- Job: one of two stiffeners that stop a saw's frame plate from bending where the feed cylinder hangs from it.
- Datum: the cylinder's pin axis, on the plate's centre line. The axis lies 69 mm off the plate's surface.
- Plate: 15 mm structural steel. A tongue, 270 mm wide at 120 mm below the datum, narrows to 200 mm at 80 mm above it; below that the plate is wide.
- The pin's two lugs are welded on from 55 mm above to 55 mm below the datum. Their outer faces are 52.5 mm from the centre line.
- The cylinder and its valves fill 60 mm to each side of the centre line, downward from the pin.
- The 50 mm pin is driven out sideways, across the stiffener.
- Load: 36 kN along the plate, at the pin.
- Seawater; eight a year.

The load acts 76.5 mm from the plate's mid-plane, a moment of 2.75 kN m. Just below the lugs the plate is about 247 mm wide, and alone it would see some 300 MPa. Two ribs on edge bring that to about 120 MPa.

Each is laser-cut from 15 mm S355, which welds to the plate without trouble. It is 540 mm long, so it carries the moment well down into the wide plate. Its height is 70 mm in the middle and falls to 20 mm at both ends, so that stiffness fades out and the weld has no hard end.

The slope also makes way for the pin, whose underside is 44 mm off the plate. With the rib's upper end 40 mm above the pin's axis, the rib is 29 mm high under the pin and clears it by 14 mm. At its full 70 mm it would trap the pin.

The model, in CadQuery:

```python
"""Crest rib. Low at the feed pin, which is driven out over it.
X runs up from the rib's lower end and Y off the plate's surface: the pin's axis is at X 500, Y 69.
Z is the thickness, whose middle stands 85 from the plate's centre line."""

import cadquery as cq

CREST_RIB_L = 540
CREST_RIB_H = 70
CREST_RIB_TAPER = 230
RIB_T = 15
RIB_TOE = 20

rib = (
    cq.Workplane("XY")
    .polyline([
        (0, 0),
        (CREST_RIB_L, 0),
        (CREST_RIB_L, RIB_TOE),
        (CREST_RIB_L - CREST_RIB_TAPER, CREST_RIB_H),
        (CREST_RIB_TAPER, CREST_RIB_H),
        (0, RIB_TOE),
    ])
    .close()
    .extrude(RIB_T)
)
rib = rib.edges("|Z").filter(lambda e: abs(e.Center().y - RIB_TOE) < 0.01).fillet(5)
rib = rib.edges("|Z").filter(lambda e: abs(e.Center().y - CREST_RIB_H) < 0.01).fillet(100)

result = rib
```
